- Carries batteries, electronics, handles and vest on the back of a powered walking frame. 10 a year, indoors, as light as possible.
- Positions are distance from the middle / height above the hips, in mm.
- Screws pass from the wearer's side into: pelvis beam, M5, ±50 / 150.5, 205.5; two ribs, M4, ±119 / 150.5, 205.5, 272, 320, 390, 462; handles, M6, ±140 / 465.
- M4 screws end in this part from: battery cradles ±68 / 348, 496; switch panel 0 / 360, 482; cover ±20 / 228, 498; cable clips ±94 / 228 and 94 / 259; vest battens ±84 / 224, 290, 346.
- Likewise the clamps of two shoulder straps, up to 55 mm wide, which lean 18° inward: ±116.3 / 482.8, ±137.2 / 489.6, ±132 / 434.3, ±153 / 441.1.
- Circuit board on M3 clinch standoffs, of the hardened stainless grade that 7075 needs: 0, ±80 / 260, 330.
- The ribs carry one hip's 110 N m up to the straps.
- Two pelvis arms slide in a groove of the beam, which this part closes. Their M8 clamp screws end 0.2 mm inside this part's thickness, anywhere from ±11 to ±105 / 178.

Everything here fastens to one plane, so a flat sheet does the job. I cut it by laser from 3 mm 7075; threads and standoff holes follow in a jig.

Three millimetres gives an M4 screw four turns of thread, so no nuts are needed behind batteries or board. The ribs take the bending, and the sheet need not be thicker for it.

The waist is 252 mm wide, which leaves 7 mm from the rib screws' centres to the edge. Above 405 mm the plate flares to about 348 mm, so that metal backs the full width of both leaning straps under their clamps.

Nine windows open the areas between the fixings: behind the batteries, board and switches, beside the board, and at the beam. Together they remove about 39,000 mm², or 0.33 kg. Their corners are rounded by 6 or 8 mm. Strips of metal remain along every row of screws. The two windows at the beam must stay open in any case: the arms' clamp screws travel in them, with 2 mm to spare at the inner end and 3 mm at the outer.

CAD program (FreeCAD, mm):

```python
"""Back plate."""

from math import cos, radians, sin, tan
import FreeCAD as App
import Part
from FreeCAD import Vector

TILT_Z = 178  # side tilt axis above the hip
SHOULDER_AT = (132, 470)
SHOULDER_LEAN = 18
BATTEN_X = 84
BATTEN_Z = (224, 290, 346)
STRAP_CLAMP_Y, STRAP_CLAMP_PITCH = {"Shoulder strap": 17, "Shoulder webbing": -34}, 22  # along the strap
BACK_T = 3
BACK_WAIST = 252
BACK_TOP = 512
ARM_H = 44
BEAM_LIP = 11
LIP_Z = [TILT_Z + k * (ARM_H + BEAM_LIP) / 2 for k in (-1, 1)]
BEAM_SCREWS = [(x, z) for x in (-50, 50) for z in LIP_Z]
BACK_RIB_X = 119
BACK_RIB_Z = (272, 320, 390, 462)
HANDLE_X = 140
HANDLE_Z = (TILT_Z, 465)
MAIN_Z_AT = 295
MAIN_HOLES = [(x, k * 35) for x in (-80, 0, 80) for k in (1, -1)]
PACK_AT = (68, 422)
CRADLE_PITCH = 148
PANEL_L = 104
PANEL_FOOT = 16
PANEL_Z = 421
PANEL_PITCH = PANEL_L + PANEL_FOOT + 2
HOOD_SCREWS = [(k * 20, z) for k in (1, -1) for z in (228, 498)]
BACK_CLIP = (94, 228)
CORD_CLIP = (94, 259)
CLEAR = {3: 3.4, 4: 4.5, 5: 5.5, 6: 6.6}


def polar(r, angle, centre=(0, 0)):
    return centre[0] + r * cos(radians(angle)), centre[1] + r * sin(radians(angle))


def outline(*corners):
    """A polygon; a third number rounds that corner."""
    points = [Vector(c[0], c[1], 0) for c in corners]
    arcs = []
    for i, point in enumerate(points):
        radius = corners[i][2]
        back = (points[i - 1] - point).normalize()
        ahead = (points[(i + 1) % len(points)] - point).normalize()
        half = back.getAngle(ahead) / 2
        inward = (back + ahead).normalize()
        reach = radius / tan(half)
        middle = point + inward * (radius / sin(half) - radius)
        arcs.append((point + back * reach, middle, point + ahead * reach))
    edges = []
    for arc, following in zip(arcs, arcs[1:] + arcs[:1]):
        edges.append(Part.Arc(*arc).toShape())
        edges.append(Part.LineSegment(arc[2], following[0]).toShape())
    return Part.Face(Part.Wire(edges))


def oblong(x0, x1, y0, y1, radius):
    return outline((x0, y0, radius), (x1, y0, radius), (x1, y1, radius), (x0, y1, radius))


def pad(face, z0, z1):
    return face.translated(Vector(0, 0, z0)).extrude(Vector(0, 0, z1 - z0))


def posts(points, d, z0, z1):
    return [Part.makeCylinder(d / 2, z1 - z0, Vector(x, y, z0)) for x, y in points]


BATTEN_SCREWS = [(k * BATTEN_X, z) for k in (1, -1) for z in BATTEN_Z]


def on_shoulder(along, across, *radius):
    """A point of the back plate, measured in the leaning shoulder strap."""
    return (*polar(across, SHOULDER_LEAN, polar(along, 90 + SHOULDER_LEAN, SHOULDER_AT)), *radius)


def clamp_screws(*pieces):
    return [(k * x, z) for k in (1, -1) for piece in pieces for x, z in (on_shoulder(STRAP_CLAMP_Y[piece], i * STRAP_CLAMP_PITCH / 2) for i in (1, -1))]


HANDLE_SCREWS = [(k * HANDLE_X, HANDLE_Z[1]) for k in (1, -1)]


def both_ways(half):
    """An outline that is symmetric about X = 0, from the corners of one half."""
    return outline(*half, *[(-c[0], *c[1:]) for c in half[::-1]])


def rib_screws(heights):
    return [(k * BACK_RIB_X, z) for k in (1, -1) for z in heights]


def cradle_screws():
    return [(i * PACK_AT[0], PACK_AT[1] + k * CRADLE_PITCH / 2) for i in (1, -1) for k in (1, -1)]


PANEL_SCREWS = [(0, PANEL_Z + k * PANEL_PITCH / 2) for k in (1, -1)]

low, waist = TILT_Z - ARM_H / 2 - BEAM_LIP, BACK_WAIST / 2
x, z = PACK_AT
plate = pad(both_ways([(waist, low, 6), (waist, 405, 15), on_shoulder(-48, 30, 8), (150, BACK_TOP, 10)]), -BACK_T, 0)

cuts = []
for k in (1, -1):
    cuts.append(pad(oblong(k * x - 29, k * x + 29, z - 54, z + 56, 8), -BACK_T, 0))
    cuts.append(pad(oblong(k * 10, k * 70, MAIN_Z_AT - 56, MAIN_Z_AT + 44, 8), -BACK_T, 0))
    cuts.append(pad(oblong(k * 92, k * 106, MAIN_Z_AT - 22, MAIN_Z_AT + 44, 6), -BACK_T, 0))
    cuts.append(pad(oblong(k * 5, k * 112, TILT_Z - 18, TILT_Z + 18, 6), -BACK_T, 0))
cuts.append(pad(oblong(-26, 26, PANEL_Z - 46, PANEL_Z + 46, 8), -BACK_T, 0))
cuts += posts(BEAM_SCREWS, CLEAR[5], -BACK_T, 0)
cuts += posts(rib_screws([*LIP_Z, *BACK_RIB_Z]), CLEAR[4], -BACK_T, 0)
cuts += posts(HANDLE_SCREWS, CLEAR[6], -BACK_T, 0)
cuts += posts([(u, MAIN_Z_AT + v) for u, v in MAIN_HOLES], 4.2, -BACK_T, 0)  # for M3 clinch standoffs
cuts += posts(cradle_screws() + PANEL_SCREWS + HOOD_SCREWS + [(k * BACK_CLIP[0], BACK_CLIP[1]) for k in (1, -1)] + [CORD_CLIP], 4, -BACK_T, 0)
cuts += posts(BATTEN_SCREWS + clamp_screws(*STRAP_CLAMP_Y), 4, -BACK_T, 0)

result = plate.cut(cuts)
Part.show(result)
```
